A small brake shoe lets an oven door stay at any angle from ajar to fully open. Two work back to back in a slider that runs inside a steel channel. Distances are from the wall that the shoe rubs on.
- The slider's cheek lies from 1.2 to 2.7 mm and has an 8 mm hole for the shoe.
- A coil spring, 7.6 mm outside and 4.8 mm inside, pushes with 90 N. It is 16.7 mm long when free and 13.4 mm between the two shoes. Its end sits at 2.8 mm and must stay centred.
- The shoe must be free to move toward the wall as it wears.
- Friction on zinc-plated steel: at least 0.15, running dry.
- Stroke 21 mm, 20,000 cycles there and back, at up to 130 °C.
- The slider is pushed in past the wall's sheared edge with its shoes fitted.
- Volume: 1,000,000 a year.

Dry rubbing at 130 °C rules out most cheap plastics. PPS with 40 % glass stands the heat, and injection moulding gives the three-stepped shape in one shot. Its friction and wear on zinc still have to be tested.

- **Pad:** 10 mm across and 1 mm thick, so it cannot slip through the 8 mm hole. It clears the cheek by 0.2 mm, so the spring's whole force reaches the wall. The rubbing face is 9 mm across, which gives 90 / 63.6 = 1.4 MPa.
- **Stem:** 7.8 mm across and 1.8 mm long. It slides in the hole and carries the friction force into the cheek.
- **Spigot:** 4.5 mm across and 1.2 mm long, to centre the spring.

A 0.5 mm chamfer round the pad leads it past the wall's edge at assembly, but only with the shoes squeezed together. Left free, the spring pushes each pad (16.7 - 13.4) / 2 = 1.65 mm beyond the wall's inner face, and the stem out of its hole. A fixture must hold each pad less than 0.5 mm beyond that face until it has entered the channel. All steps shrink in one direction, so the mould parts under the pad without slides.

CAD program (FreeCAD, mm):

```python
"""Shoe."""

import FreeCAD as App
import Part
from FreeCAD import Vector

PLAY = 0.2
SHOE_HOLE_D = 8
SHOE_STEPS = [(10, 1), (SHOE_HOLE_D - PLAY, 1.8), (4.5, 1.2)]  # pad, stem, spigot for the spring


def stepped(steps, top):
    """A round piece of (diameter, length) steps, from z = top downward."""
    parts = []
    for d, length in steps:
        top -= length
        parts.append(Part.makeCylinder(d / 2, length, Vector(0, 0, top)))
    return parts[0].multiFuse(parts[1:]).removeSplitter()


shoe = stepped(SHOE_STEPS, 0)
# Lead-in for the edges of the walls
top_edges = [e for e in shoe.Edges if e.BoundBox.ZMin > -0.01]
shoe = shoe.makeChamfer(SHOE_STEPS[0][1] / 2, top_edges)

result = shoe
Part.show(result)
```
